Hatches under a survey drone are held by hand-turned catches, twelve to an aircraft, 1,440 a year. Each turns on a shoulder screw, 4 mm across and 2.8 mm long under a head 8 mm across and 1.2 mm high, which also traps a wave spring, 8 mm across and 1.7 mm high as fitted, that presses with 33 N. From the pivot, the hatch's edge is 8.7 mm away and the middle of its bearing pad 12 mm away. The pad's face is 4 mm across and level with the seat. The seat has a groove 2.2 mm wide and 0.9 mm deep at 4.1 mm radius, on the side away from the hatch. It runs through 120° and ends in two holes, 2.08 mm wide and 1.3 mm deep. At 4 g the hatch pulls outward with 23 N on each pad. Fingers may be cold and wet.

At 1,440 a year a mould pays, and glass-filled nylon is stiff and wears well. The egg shape turns about its small end, radius 6 mm. The large end, radius 9 mm, is centred 7 mm out and covers the pad. Turned 120° it reaches only 6 mm toward the hatch and frees it. A quarter turn would leave 9 mm, still over the edge.

A 2 mm peg, 1.2 mm long, runs in the groove and drops 0.3 mm at each end, which gives both stop and click. The top has an 8.4 mm well for springs and head, over a 1.1 mm floor. Head and top then lie flush at 4 mm.

Across the well the pull makes 276 N mm, about 22 MPa. The sides have 3° of draft from a parting line at the underside.

The wave spring holds the button flat only to about 11 N at the pad, and 4 g brings 23 N. With it the button tips, its peg can lift out of the end hole, and the hatch is not safely held, so no aircraft may fly with it. To stay flat the button needs 23 × 18 / 6 = 69 N from the spring. The spring's designer is therefore asked for four disc springs 8 × 4.2 × 0.3 mm in series in its place: pressed from 2.2 mm to the same 1.7 mm, they give about 90 N, which holds 30 N at the pad. Stacked with their outer edges against floor and head, they fit this well and the same screw. Turning then takes nearly three times the force, so that needs a test with cold, wet fingers, and the 4 g case needs one too.

CAD program (build123d, mm):

```python
"""Turn button. Egg-shaped: it turns about its small end, and its large end holds the hatch.
The origin is the pivot, on the seat. Z points out of the belly, so the top here faces down on the aircraft; Y points toward the hatch."""

import math
from build123d import *

BUTTON_D = 18
BUTTON_H = 4
BUTTON_THROW = 7
BUTTON_SWING = 120
PEG_R, PEG_D, PEG_H, DETENT = 4.1, 2, 1.2, 0.3  # a peg under each button runs in a groove, and drops in at both its ends
BUTTON_FLOOR = 1.1
DISC_D = 8  # four disc springs in series under the screw's head, 1.7 high as fitted, press the button down with 90 N
SHOULDER_D = 4
UNDER = (Align.CENTER, Align.CENTER, Align.MAX)
PEG_SHUT = -90 - BUTTON_SWING / 2  # the groove lies on the side away from the hatch
BUTTON_DRAFT, BUTTON_TAIL = 3, 6

with BuildPart() as button:
    with BuildSketch():
        with BuildLine():
            small, large = BUTTON_TAIL, BUTTON_D / 2
            lean = (large - small) / BUTTON_THROW
            side = math.sqrt(1 - lean ** 2)
            a, b = (small * side, -small * lean), (large * side, BUTTON_THROW - large * lean)
            Line(a, b)
            ThreePointArc(b, (0, BUTTON_THROW + large), (-b[0], b[1]))
            Line((-b[0], b[1]), (-a[0], a[1]))
            ThreePointArc((-a[0], a[1]), (0, -small), a)
        make_face()
    extrude(amount=BUTTON_H, taper=BUTTON_DRAFT)
    fillet(button.edges().group_by(Axis.Z)[-1], 1)
    with PolarLocations(PEG_R, 1, PEG_SHUT):
        Cylinder(PEG_D / 2, PEG_H, align=UNDER)
    chamfer(button.edges().group_by(Axis.Z)[0], DETENT + 0.2)
    with Locations((0, 0, BUTTON_H)):
        CounterBoreHole(SHOULDER_D / 2 + 0.1, DISC_D / 2 + 0.2, BUTTON_H - BUTTON_FLOOR, BUTTON_H)

result = button.part
```
